To balance a servo rotor, about 3.5 kg and turning at up to 3,000 rpm, there has to be metal at each end that can safely be drilled away; two rings per motor, 20,000 a year, provide it. Each sits on the shaft's 30.05 mm seat against the end of the rotor core, one of them in a 4 mm space between the core and a shaft collar. The core's magnets fill 33.75 to 37.75 mm radius and must neither creep out endways nor be magnetically shorted at their ends, the stator's bore is 38.75 mm in radius, and the rotor may reach 100 °C.

A magnetic ring would short the magnets' ends, so I use aluminium, 6061-T6, turned from bar. It also drills cleanly on the balancing machine.

At 72 mm across, the ring's flat face covers the inner 1.75 mm of each magnet's end and stops it creeping, yet stays 2.75 mm clear of the stator's bore. The thickness is the 4 mm available. A 5 mm hole drilled 2 mm deep at full width, at 31 mm radius, takes out 0.13 g, about 4 g mm of correction. It should go no deeper: the drill's point reaches 1.5 mm further and leaves 0.5 mm of ring over the core.

The bore is 29.96, a shrink fit of 0.09. Aluminium outgrows the steel shaft by 11 × 10⁻⁶ × 80 × 30 = 0.026 mm at 100 °C, so about 0.06 of grip remains. Cold, the shaft presses on the bore with (0.09/30) / ((1.42 + 0.33)/70,000 + 0.7/210,000) = 106 MPa, where 1.42 is (36² + 15²)/(36² − 15²) for so thick a ring. Hoop stress at the bore is then 1.42 × 106 = 150 MPa, and the two together make an equivalent stress of about 220, under the alloy's yield of about 275.

Every edge has the same 0.5 mm chamfer, so the ring goes on either way round.

CAD program (build123d, mm):

```python
"""Balance ring."""

from build123d import *

LEAD_IN = 0.5
CORE_SEAT_D = 30
CORE_GRIP = 0.05
RING_D, RING_T, RING_GRIP = 72, 4, 0.09  # balance rings, shrunk on
RING_BORE = CORE_SEAT_D + CORE_GRIP - RING_GRIP


def outline(corners, plane=Plane.XZ):
    """A sketch through the corners; a third number rounds that corner. On XZ they are (radius, station)."""
    with BuildSketch(plane) as sketch:
        Polygon(*[c[:2] for c in corners], align=None)
        for x, y, r in (c for c in corners if len(c) == 3):
            fillet(sketch.vertices().sort_by_distance((x, y, 0))[0], r)
    return sketch.sketch


r, out = RING_BORE / 2, RING_D / 2
with BuildPart() as ring:
    revolve(outline([(r + LEAD_IN, 0), (out - LEAD_IN, 0), (out, LEAD_IN), (out, RING_T - LEAD_IN), (out - LEAD_IN, RING_T), (r + LEAD_IN, RING_T), (r, RING_T - LEAD_IN), (r, LEAD_IN)]), Axis.Z)

result = ring.part
```
